The middle of a panelboard door's latch edge is held by a tongue that the handle swings through 90° into the frame, drawing the door onto its foam gasket against about 42 N. Measured from the handle's axis and the door's inner face, it sits at 9.4 mm on a cam, on an 8 mm square with 1 mm corners that ends at 11.7, under an M6 screw with a 14.2 flange; pin heads on the cam begin 12.5 to either side, and breaker handles reach to 17.5 from the door's face on the hinge side. The frame's flange, 1.5 thick, stands 34.5 from the axis with a slot 80 high and 6 deep, whose front edge is 13.1 behind the door's inner face when shut, but the door starts 2 further out on the slack gasket; 3,000 are needed a year.

The tongue has to enter a slot while the door still stands 2 mm out, then pull it home. So its blade slopes: from 16 mm out it leans 12° away from the door.

At the tip, 45 out, its face lies 9.4 + 29 × tan 12° = 15.6 deep. That is 2.4 past the slot's edge, enough for the slack door. Once home, the blade crosses the frame at 34.5, where it is only 13.3 deep, so it has drawn the door in. Rounded tip corners ease the entry.

The blade rubs on a steel edge at every closing, so it is C45, laser cut, bent, then hardened and zinc plated. Inner bend radii of 4 suit this harder sheet.

It is 16 wide and 2.5 thick, and clears the pin heads by 4.5. Beside the 8.15 square hole 7.85 of width remains, which sees at most 42 × 34.5 / (7.85 × 2.5² / 6) = 177 MPa. The tail ends in a short raised lip.

The part in OpenSCAD (millimetres):

```openscad
// Latch tongue. Its sloping blade enters the frame while the door still stands on the slack gasket, and draws it in.
// The origin is on the handle's axis, in the face that lies on the cam, 9.4 behind the door's inner face; x runs to the tip, z away from the door.

$fn = 96;
eps = 0.01;

TONGUE_W = 16;
TONGUE_T = 2.5;
TONGUE_L = 45;
TONGUE_TAIL = 22.5;
TONGUE_LIP = 5.5;
TONGUE_KNEE = 16;
TONGUE_SLOPE = 12;
TONGUE_R = 4;
TIP_R = 3;
SHAFT_SQUARE = 8;
SQUARE_R = 1;

// The point turned by the angle, then counted from the origin.
function turned(point, angle, origin = [0, 0]) =
    origin + [cos(angle) * point[0] - sin(angle) * point[1],
              sin(angle) * point[0] + cos(angle) * point[1]];

function heading(a, b) = atan2(b[1] - a[1], b[0] - a[0]);

function run(rise, angle) = rise / tan(angle);

// What a sloping face gains over that depth.
function lean(depth, draft) = depth * tan(draft);

// The arc of a left-hand bend at p, between a and b; outer is the bend's outer radius.
function bend_arc(a, p, b, outer, radius) =
    let (way = heading(a, p),
         bend = heading(p, b) - way,
         centre = turned([0, outer / cos(bend / 2)], way + bend / 2, p),
         n = ceil(bend * $fn / 360))
    [for (i = [0 : n]) turned([0, -radius], way + bend * i / n, centre)];

// The line of the folded sheet at that depth below the face given by the points.
function layer(points, depth, outer) =
    let (last = len(points) - 1)
    concat(
        [turned([0, depth], heading(points[0], points[1]), points[0])],
        [for (i = [1 : last - 1])
            each bend_arc(points[i - 1], points[i], points[i + 1], outer, outer - depth)],
        [turned([0, depth], heading(points[last - 1], points[last]), points[last])]
    );

// The section of a folded sheet: points are the corners of one face, the metal lies to their left, r is the inner radius.
module folded(points, t, r) {
    face = layer(points, 0, r + t);
    other = layer(points, t, r + t);
    polygon(concat(face, [for (i = [len(other) - 1 : -1 : 0]) other[i]]));
}

module square_hole() {
    linear_extrude(10, center = true)
        offset(r = SQUARE_R)
            square(SHAFT_SQUARE + 0.15 - 2 * SQUARE_R, center = true);
}

// What the rounding takes off one corner of the tip, square to the sloping blade.
module tip_corner() {
    translate([-TIP_R, TONGUE_W / 2 - TIP_R, -eps])
        linear_extrude(TONGUE_T + 2 * eps)
            difference() {
                square(TIP_R + eps);
                circle(TIP_R);
            }
}

TONGUE_SECTION = [
    [-TONGUE_TAIL, TONGUE_LIP],
    [run(TONGUE_LIP, 50) - TONGUE_TAIL, 0],
    [TONGUE_KNEE, 0],
    [TONGUE_L, lean(TONGUE_L - TONGUE_KNEE, TONGUE_SLOPE)]
];

module tongue() {
    tip = TONGUE_SECTION[3];
    difference() {
        rotate([90, 0, 0])
            linear_extrude(TONGUE_W, center = true)
                folded(TONGUE_SECTION, TONGUE_T, TONGUE_R);
        translate([tip[0], 0, tip[1]])
            rotate([0, -TONGUE_SLOPE, 0])
                for (side = [0, 1])
                    mirror([0, side, 0])
                        tip_corner();
        square_hole();
    }
}

tongue();
```
